- Hangs the front of a mower's deck from a lift arm.
- Datum: the axis of the 12 mm clevis pin that joins them.
- The deck's top face lies 23.5 mm below. It is 3.42 mm sheet, with a slot of 24.3 × 6.65 mm straight under the pin.
- The arm's bush, with 1.5 mm of play, and the pin's head lie on the lug's two sides.
- The front lugs fix the deck fore and aft; their pins must not shift.
- Loads: 450 N vertically at 3 g. On a 30 degree slope up to 245 N sideways, along the pin, first one way and then the other.
- Wet clippings. The yearly number is 1,600.

The slot in the deck sets the thickness: 6.35 mm S235 plate, cut by laser. A tab 24 mm wide and 3 mm deep stands in it and places the pin, and it doesn't come through below.

The sideways push decides the foot. It bends the lug across its flat with 245 N × 23.5 mm = 5.8 N m. The sides spread from a 15 mm radius round the pin to a foot 54 mm wide. That keeps the stress at 16 MPa and gives a long weld.

The hole is round, 12.4 mm, so the pin keeps its place and still goes in after coating. Around it 8.8 mm of steel remain.

The part in OpenSCAD (millimetres):

```openscad
// Deck lug. Origin on its pin; its tab stands in a slot of the deck.

$fn = 192;

LINK = 6.35;
FRONT_PIVOT = [291, 267];
DECK_ARM = [150, -99];
LINK_PIN = 12;
HOLE_PLAY = 0.4;
LUG_TAB = 24;
LUG_TAB_DEPTH = 3;
DECK_TOP = 220;
eps = 0.01;

// The end of a crank arm in x and z.
function tip(arm, pivot = [0, 0]) = pivot + arm[0] * [sin(arm[1]), cos(arm[1])];

LINK_HOLE = LINK_PIN + HOLE_PLAY;
slot = 0;

foot = DECK_TOP - tip(DECK_ARM, FRONT_PIVOT)[1];

// The taut outline round circles [centre, radius].
module lobes(circles) {
    hull()
        for (c = circles)
            translate(c[0]) circle(r = c[1]);
}

module lug() {
    linear_extrude(height = LINK, center = true)
        difference() {
            union() {
                difference() {
                    lobes([[[0, 0], 15], [[0, 2 * foot], 34]]);
                    translate([-DECK_TOP / 2, foot - DECK_TOP])
                        square(DECK_TOP);
                }
                translate([-LUG_TAB / 2, foot - LUG_TAB_DEPTH])
                    square([LUG_TAB, LUG_TAB_DEPTH + eps]);
            }
            lobes([for (x = [-slot, slot]) [[x, 0], LINK_HOLE / 2]]);
        }
}

lug();
```
